Two cams on a mixer's guard shaft work the safety switches, one each. The drive must stop almost as soon as the guard moves, and stay off through the whole 192 degree swing.

Datum: the shaft's axis, in the plane of the switch's roller. The shaft is 9.95 mm in diameter, with a 4 mm cross hole 10 mm inward of this plane. The plunger's line passes 16 mm beside the axis. Its roller is 9.5 mm in diameter, and with the guard shut its centre is 33.2 mm along that line, pressed in 1.2 mm. The switch trips at 2 mm and bottoms at 6 mm. Shut, the shaft's hole lies 30 degrees from the plunger's line, tilted away from the plunger's side.

A brake grips a 22 mm diameter from 16 to 36 mm inward. The cover is 38.5 mm above the axis. 600 a year.

A disc with one flat does both jobs: the flat lets the plunger out when the guard is shut, and the round rim holds it in at every other angle. The flat is 16 mm from the axis and square to the cross hole. The roller rests on it 30 mm from its middle, close to the corner. At that lever the missing 0.8 mm takes 0.8 × cos 30° / 30.4 = 0.023 rad, or 1.3 degrees of lift.

The disc is 72 mm across, 2.5 mm clear of the cover. On its rim the plunger is pressed in 5.5 mm, short of its 6 mm stop. The rim covers about 233 degrees, more than the swing.

The disc is 8 mm thick. A 22 mm hub, 32 mm long, carries the 4 mm pin hole near the disc and leaves its last 20 mm smooth for the brake. I turn it in one piece from 11SMnPb30, mill the flat, cross-drill it and zinc plate it.

The part in OpenSCAD (millimetres):

```openscad
// Cam. With the guard shut the roller stands at the very end of the flat; at every other angle the rim holds it in.

$fn = 96;
eps = 0.01;

CAM_D = 72;
CAM_W = 8;
CAM_FLAT = 16;
CAM_HUB = 22;
CAM_HUB_L = 32;
CROSS_PIN = 4;
CAM_PIN_Z = CAM_W / 2 + 6;

face = CAM_W / 2;
top = CAM_W / 2 + CAM_HUB_L;

// Revolves an outline of [diameter, height] about z.
module turned(corners) {
    rotate_extrude($fn = 192)
        polygon([for (c = corners) [c[0] / 2, c[1]]]);
}

module cam() {
    turned([
        [11, -face], [CAM_D - 1, -face], [CAM_D, 0.5 - face], [CAM_D, face - 0.5],
        [CAM_D - 1, face], [CAM_HUB, face], [CAM_HUB, top - 0.5],
        [CAM_HUB - 1, top], [11, top], [10, top - 0.5], [10, 0.5 - face]
    ]);
}

module flat() {
    translate([CAM_FLAT, -CAM_D, -face - eps])
        cube([CAM_D, 2 * CAM_D, CAM_W + 2 * eps]);
}

module cross_hole() {
    translate([0, 0, CAM_PIN_Z])
        rotate([0, 90, 0])
            cylinder(d = CROSS_PIN, h = 2 * CAM_HUB, center = true);
}

difference() {
    cam();
    flat();
    cross_hole();
}
```
